- Closes the rear of a servo motor, fixes the shaft lengthwise and carries the encoder.
- Datum: the housing's rear face, z rearward, shaft axis.
- Housing: bore 74 mm, outline an 80 mm square with hollowed corners; M4 screws at (35.1, 21.1) and quarter turns. An O-ring of 1 mm cord seals the joint.
- Bearing 35 x 11 mm from z -8.05 to 2.95, clamped by a plate with three M2.5 screws on a 42 mm circle at 90, 210 and 330°.
- Encoder base: 61.9 mm rim standing at z 2.8, true to the bearing; three M2.5 screws on a 54 mm circle at 30, 150 and 270°, round dowels of 4.6 x 1.2 mm.
- Cover: M2.5 screws at (20.2, 35.1) and quarter turns; 3 mm pegs, 1.5 mm deep, 35.4 mm out on both axes.
- Earth screw M3 at (9, 22.3), into a strap below.
- Loads: 314 N radial, 467 N rearward. Yearly need: 60,000.

Two fits matter most here: the bearing must sit true to the housing, and the encoder true to the bearing. I die-cast the bracket in A380 and turn those faces. The 62 mm encoder pilot, 1.2 mm deep, is cut in one with the 35 mm H7 bearing seat.

The plate is only 4 mm thick, so the bearing hangs in a boss inside the motor, where a 1.5 mm lip stops it going forward. The seat ends at z 2.8 and leaves the ring 0.15 mm proud, so the clamping plate bears on the ring first.

The spigot is 5.2 mm long. A 2.5 mm register enters before the O-ring groove, so the bracket is already centred when the rubber is squeezed. Screws that need more thread than the plate offers get bosses on the inner side: 5 mm high for the clamping plate, 3 mm for the encoder. Outside walls have 1.5° of draft, and the deep hollow round the boss has 3°.

CAD program (FreeCAD, mm):

```python
"""Rear bracket."""

import math
import FreeCAD as App
import Part
from FreeCAD import Vector

FRAME = 80
HALF = FRAME / 2
SCREW_LOBE, SCREW_LOBE_R = 26.2, 4.5  # the lobe that takes a bracket screw
PLAIN_LOBE, PLAIN_LOBE_R = 24.5, 4
HOLLOW_R = 7.5
SCREW_CIRCLE, SCREW_ANGLE = 82, 31  # bracket screws
BRACKET_SCREW_D = 4
CLEARANCE_HOLE = {2.5: 2.9, 3: 3.4, 4: 4.5}
TAP_DRILL = {2.5: 2.05, 3: 2.5, 4: 3.3, 5: 4.2}
CAST_DRAFT, CORE_DRAFT, CAST_STOCK, CAST_FILLET = 1.5, 3, 0.5, 1
MOULD_DRAFT = 0.6
LEAD_IN = 0.4
FLANGE_T = 10
SPIGOT_H, SPIGOT_WALL, SPIGOT_PLAY = 5.2, 2.8, 0.04  # the mean of H7/g7
GROOVE_DEPTH = 0.78
GROOVE_W = 1.4
GROOVE_FROM = 0.9
HOUSING_L = 72.2
STATOR_BORE = 74
HOUSING_END = FLANGE_T + HOUSING_L
BRACKET_T = 4
RECESS_D, RECESS_DEPTH = 62, 1.2  # the encoder's pilot, turned in one with the bearing seat
REAR_BOSS_D, REAR_LIP_D, REAR_LIP_T = 40.5, 30, 1.5
STUD_D, ENCODER_STUD_H, RETAINER_STUD_H = 6.4, 3, 5  # bosses of the encoder's and the retainer's screws
RETAINER_THREAD, RETAINER_DRILLED = 5.2, 6.2
EARTH_R, EARTH_ANGLE, EARTH_BOSS_H, EARTH_HOLE = 24, 68, 1.5, 4
BRACKET_END = HOUSING_END + BRACKET_T
RECESS_AT = BRACKET_END - RECESS_DEPTH
REAR_BEARING = (15, 35, 11, 21.4)  # 6202 2RZ C3: 27,000 h
REAR_SEAT_D = REAR_BEARING[1] + 0.02
BEARING_NIP = 0.15  # the rear ring stands so far out of its seat, so that the retainer clamps even the narrowest, 0.12 under size
RETAINER_CIRCLE = 42
RETAINER_AT = RECESS_AT + BEARING_NIP
REAR_BEARING_AT = RETAINER_AT - REAR_BEARING[2]
ENCODER_CIRCLE = 54
ENCODER_ANGLE = 30
ENCODER_SCREW_D = 2.5
DOWEL_SEAT = 4.9
DOWEL_SEAT_H = 1.5
DOWEL_LEAD = 0.3
FOOT_SCREW = (20.2, 35.1)
FOOT_SCREW_D = 2.5
TURRET_QUARTER = 1  # at this quarter turn the cover's screw is a long one; its hole is like the other three
COVER_PEG_AT = 35.4
COVER_PEG_HOLE = 3.3
COVER_PEG_DEPTH = 2


def polar(radius, angle):
    return radius * math.cos(math.radians(angle)), radius * math.sin(math.radians(angle))


def pinwheel(*points):
    """The points of one quarter, repeated every 90 degrees. A third number, a corner's radius, goes along."""
    turns = ((1, 0), (0, 1), (-1, 0), (0, -1))
    return [(c * x - s * y, s * x + c * y, *rest) for c, s in turns for x, y, *rest in points]


SCREW_X, SCREW_Y = polar(SCREW_CIRCLE / 2, SCREW_ANGLE)
BRACKET_SCREWS = pinwheel((SCREW_X, SCREW_Y))
THROUGH_SCREW = pinwheel(FOOT_SCREW)[TURRET_QUARTER]
FOOT_SCREWS = [p for p in pinwheel(FOOT_SCREW) if p != THROUGH_SCREW]
POST_ANGLES = [ENCODER_ANGLE + 120 * k for k in range(3)]
ENCODER_SCREWS = [polar(ENCODER_CIRCLE / 2, a) for a in POST_ANGLES]
RETAINER_SCREWS = [polar(RETAINER_CIRCLE / 2, a + 60) for a in POST_ANGLES]
EARTH_SCREW = polar(EARTH_R, EARTH_ANGLE)
COVER_PEGS = pinwheel((COVER_PEG_AT, 0))


def rounded(corners):
    """A polygon of corners (x, y, radius)."""
    points = [Vector(x, y, 0) for x, y, r in corners]
    stops = []
    for i, p in enumerate(points):
        r = corners[i][2]
        if not r:
            stops.append((p, None, p))
            continue
        before = (points[i - 1] - p).normalize()
        after = (points[(i + 1) % len(points)] - p).normalize()
        half = before.getAngle(after) / 2
        reach = r / math.tan(half)
        middle = p + (before + after).normalize() * (r / math.sin(half) - r)
        stops.append((p + before * reach, middle, p + after * reach))
    edges = []
    for i, (start, middle, end) in enumerate(stops):
        if middle is not None:
            edges.append(Part.Arc(start, middle, end).toShape())
        edges.append(Part.LineSegment(end, stops[(i + 1) % len(stops)][0]).toShape())
    return Part.Wire(edges)


def drafted(outline, wide, narrow, angle):
    """A prism with draft: the outline lies at the height wide, and its walls lean in toward the height narrow."""
    root = outline(0).translated(Vector(0, 0, wide))
    tip = outline(lean(abs(narrow - wide), angle)).translated(Vector(0, 0, narrow))
    return Part.makeLoft([root, tip], True, True)


def turned(*corners):
    """A solid of revolution about Z through corners (radius, z) or (radius, z, fillet)."""
    profile = Part.Face(rounded([(*c, 0)[:3] for c in corners]))
    profile.rotate(Vector(0, 0, 0), Vector(1, 0, 0), 90)
    solid = profile.revolve(Vector(0, 0, 0), Vector(0, 0, 1), 360)
    if solid.Volume < 0:  # the corners may run either way round
        solid.reverse()
    return solid


def peg(d, wide, narrow, angle=MOULD_DRAFT):
    """A round boss or core pin, d across at the height wide."""
    height = abs(narrow - wide)
    way = Vector(0, 0, 1 if narrow > wide else -1)
    return Part.makeCone(d / 2, d / 2 - lean(height, angle), height, Vector(0, 0, wide), way)


def cast_boss(d, root, tip, angle=CAST_DRAFT):
    """A drafted boss with a fillet where it stands on a face at the height root."""
    r, sunk = d / 2, root - math.copysign(CAST_STOCK, tip - root)
    return turned((0, sunk), (r + CAST_FILLET, sunk), (r + CAST_FILLET, root), (r, root, 0.6 * CAST_FILLET), (r - lean(abs(tip - root), angle), tip), (0, tip))


def lean(depth, angle):
    return depth * math.tan(math.radians(angle))


def tapped(d, thread, drilled, point=140):
    """A blind tapped hole that runs from z = 0 toward -z."""
    core = TAP_DRILL[d] / 2
    return turned((0, 0), (d / 2, 0), (d / 2, -thread), (core, -thread), (core, -drilled), (0, -drilled - lean(core, 90 - point / 2)))


def through_hole(d, x, y):
    return Part.makeCylinder(d / 2, FRAME, Vector(x, y, -HALF))


def frame_outline(inset):
    return rounded(pinwheel((HALF - inset, SCREW_LOBE - inset, SCREW_LOBE_R - inset),
                            (PLAIN_LOBE - inset, SCREW_LOBE - inset, HOLLOW_R + inset),
                            (PLAIN_LOBE - inset, HALF - inset, PLAIN_LOBE_R - inset)))


def earth_outline(inset):
    """A slot about the retainer's circle; this boss runs into the bearing's."""
    r = STUD_D / 2 - inset
    near, far = RETAINER_CIRCLE - EARTH_R, EARTH_R
    slot = Part.Wire([
        Part.LineSegment(Vector(near, -r, 0), Vector(far, -r, 0)).toShape(),
        Part.Arc(Vector(far, -r, 0), Vector(far + r, 0, 0), Vector(far, r, 0)).toShape(),
        Part.LineSegment(Vector(far, r, 0), Vector(near, r, 0)).toShape(),
        Part.Arc(Vector(near, r, 0), Vector(near - r, 0, 0), Vector(near, -r, 0)).toShape(),
    ])
    return slot.rotated(Vector(0, 0, 0), Vector(0, 0, 1), EARTH_ANGLE)


def spigot_cut(bore, face, way):
    """What the lathe takes off a bracket round its spigot, which starts at the height face and points along way."""
    r, root = (bore - SPIGOT_PLAY) / 2, bore / 2 - GROOVE_DEPTH
    corners = [(FRAME, 0), (r, 0), (r, GROOVE_FROM), (root, GROOVE_FROM), (root, GROOVE_FROM + GROOVE_W), (r, GROOVE_FROM + GROOVE_W)]
    corners += [(r, SPIGOT_H - LEAD_IN), (r - LEAD_IN, SPIGOT_H), (r - SPIGOT_WALL - 1, SPIGOT_H), (r - SPIGOT_WALL - 1, SPIGOT_H + 2), (FRAME, SPIGOT_H + 2)]
    return turned(*[(x, face + way * z) for x, z in corners])


def bracket_casting():
    """The rear bracket as it leaves the die. z = 0 lies on the housing; it is parted there."""
    face, back, spigot = -CAST_STOCK, BRACKET_T + CAST_STOCK, -SPIGOT_H - CAST_STOCK
    seat, recess = REAR_BEARING_AT - HOUSING_END, back - RECESS_DEPTH
    rim, boss, bore, lip = STATOR_BORE / 2 - SPIGOT_WALL, REAR_BOSS_D / 2, REAR_BEARING[1] / 2 - CAST_STOCK, seat - REAR_LIP_T
    casting = drafted(frame_outline, face, back, CAST_DRAFT)
    casting = casting.fuse(cast_boss(STATOR_BORE + 2 * CAST_STOCK, face, spigot))
    casting = casting.fuse(peg(REAR_BOSS_D, spigot, lip, CORE_DRAFT)).removeSplitter()
    slope = lean(-spigot, CORE_DRAFT)
    casting = casting.cut(turned((boss, spigot), (boss + slope, 0, CAST_FILLET), (rim - slope, 0, CAST_FILLET), (rim, spigot)))
    for places, height in ((RETAINER_SCREWS, RETAINER_STUD_H), (ENCODER_SCREWS, ENCODER_STUD_H)):
        stud = cast_boss(STUD_D, 0.1, -height, CORE_DRAFT)
        for x, y in places:
            casting = casting.fuse(stud.translated(Vector(x, y, 0)))
    casting = casting.fuse(drafted(earth_outline, CAST_STOCK, -EARTH_BOSS_H, CORE_DRAFT)).removeSplitter()
    floor, pilot = seat + CAST_STOCK, RECESS_D / 2 - CAST_STOCK
    casting = casting.cut(turned((0, floor), (bore - lean(recess - floor, 2), floor, CAST_FILLET), (bore, recess),
                                 (pilot - CAST_STOCK, recess, CAST_FILLET), (pilot, back), (0, back)))
    return casting.cut(peg(REAR_LIP_D, lip, floor, CORE_DRAFT)).removeSplitter()


seat, bore, recess, pilot = REAR_BEARING_AT - HOUSING_END, REAR_SEAT_D / 2, BRACKET_T - RECESS_DEPTH, RECESS_D / 2
bracket = bracket_casting()
bracket = bracket.cut(turned((0, seat), (bore, seat), (bore, recess - LEAD_IN), (bore + LEAD_IN, recess), (pilot, recess), (pilot, BRACKET_T - LEAD_IN),
                             (pilot + LEAD_IN, BRACKET_T), (FRAME, BRACKET_T), (FRAME, BRACKET_T + 2), (0, BRACKET_T + 2)))
bracket = bracket.cut(spigot_cut(STATOR_BORE, 0, -1)).removeSplitter()

holes = [through_hole(CLEARANCE_HOLE[BRACKET_SCREW_D], x, y) for x, y in BRACKET_SCREWS]
holes += [through_hole(FOOT_SCREW_D, x, y) for x, y in [*FOOT_SCREWS, THROUGH_SCREW]]
holes += [Part.makeCylinder(COVER_PEG_HOLE / 2, COVER_PEG_DEPTH, Vector(x, y, BRACKET_T - COVER_PEG_DEPTH)) for x, y in COVER_PEGS]
retainer_hole = tapped(ENCODER_SCREW_D, RETAINER_THREAD, RETAINER_DRILLED)
holes += [retainer_hole.translated(Vector(x, y, recess)) for x, y in RETAINER_SCREWS]
holes += [through_hole(ENCODER_SCREW_D, x, y) for x, y in ENCODER_SCREWS]
holes.append(through_hole(EARTH_HOLE, *EARTH_SCREW))
bracket = bracket.cut(holes)

dowel_seat = turned((0, 0), (DOWEL_SEAT / 2 + DOWEL_LEAD, 0), (DOWEL_SEAT / 2, -DOWEL_LEAD), (DOWEL_SEAT / 2, -DOWEL_SEAT_H), (0, -DOWEL_SEAT_H))
bracket = bracket.cut([dowel_seat.translated(Vector(x, y, recess)) for x, y in ENCODER_SCREWS])

result = bracket.removeSplitter()
Part.show(result)
```
